Four of these guide a pallet truck's fork frame and push its load rollers down. They work in pairs, 36 mm apart.

Datum: the 25 mm cross shaft. A 20 mm hinge pin is 170.9 mm away. A second 20 mm pin, for the push rod, is 44 mm from the shaft, at 85° to the line to the hinge. A 25 mm round tie joins each pair, 85.4 mm toward the hinge and 8 mm to the push rod's side. A 51 mm torque tube joins the two inner arms, concentric with the shaft.

Per arm, the rod pin takes 11.5 kN, the shaft 12 kN and the hinge 3.2 kN. The pins do not turn in the arm. It swings 41°. Holes in all four must line up once they are joined. 800 a year.

Three pins in one plane make a bell crank, and a flat plate carries that directly. I laser cut it from 12 mm S355. The outline is drawn taut round three eyes, of 30, 20 and 19 mm radius, so there is no inside corner to crack.

The shaft's eye is the largest because the arm bends most there: 3,200 × 160 over a section 60 high with a 25 mm hole gives about 77 MPa. Its 30 mm radius also leaves 4.5 mm round the 51 mm tube for the weld. On the rod pin's hole, 11,500 / (20 × 12) is 48 MPa, which is acceptable since the pin does not turn in it.

The pin holes are cut small as pilots and reamed to 20 and 25 after the arms, ties and tube are welded. The tie's hole is 25.3, so the bar slides through and is welded outside.

The model, in FreeCAD:

```python
"""Lift arm."""

import math

import FreeCAD as App
import Part
from FreeCAD import Vector


def sin(angle):
    return math.sin(math.radians(angle))


def cos(angle):
    return math.cos(math.radians(angle))


def polar(radius, angle):
    return radius * cos(angle), radius * sin(angle)


PLATE = 12
LIFT = 120
PIN_D = 20
SHAFT_D = 25
ARM_REACH = 160
CRANK_R = 44
CRANK_TURN = 85
ARM_L = math.hypot(ARM_REACH, LIFT / 2)
ARM_TIE_AT = (-ARM_L / 2, -8)
ARM_BOSS_R = 30
ARM_TIE_D = 25


def lever(*eyes):
    """The taut outline round circles (x, y, radius), given anticlockwise."""
    following_eyes = eyes[1:] + eyes[:1]
    turns = []
    for a, b in zip(eyes, following_eyes):
        turns.append(math.degrees(math.atan2(b[1] - a[1], b[0] - a[0]) - math.acos((a[2] - b[2]) / math.dist(a[:2], b[:2]))))

    def rim(eye, angle):
        return Vector(eye[0], eye[1], 0) + Vector(*polar(eye[2], angle), 0)

    edges = []
    for a, b, turn, following in zip(eyes, following_eyes, turns, turns[1:] + turns[:1]):
        middle = turn + (following - turn) % 360 / 2
        edges.append(Part.LineSegment(rim(a, turn), rim(b, turn)).toShape())
        edges.append(Part.Arc(rim(b, turn), rim(b, middle), rim(b, following)).toShape())
    return Part.Face(Part.Wire(edges))


def make_lift_arm():
    crank = polar(CRANK_R, 180 + CRANK_TURN)
    arm = lever((0, 0, ARM_BOSS_R), (-ARM_L, 0, 20), (*crank, 19)).extrude(Vector(0, 0, PLATE))
    holes = [
        ((0, 0), SHAFT_D / 2),
        (ARM_TIE_AT, ARM_TIE_D / 2 + 0.15),
        ((-ARM_L, 0), PIN_D / 2),
        (crank, PIN_D / 2),
    ]
    for (x, y), radius in holes:
        arm = arm.cut(Part.makeCylinder(radius, PLATE + 2, Vector(x, y, -1)))
    return arm


result = make_lift_arm()
Part.show(result)
```
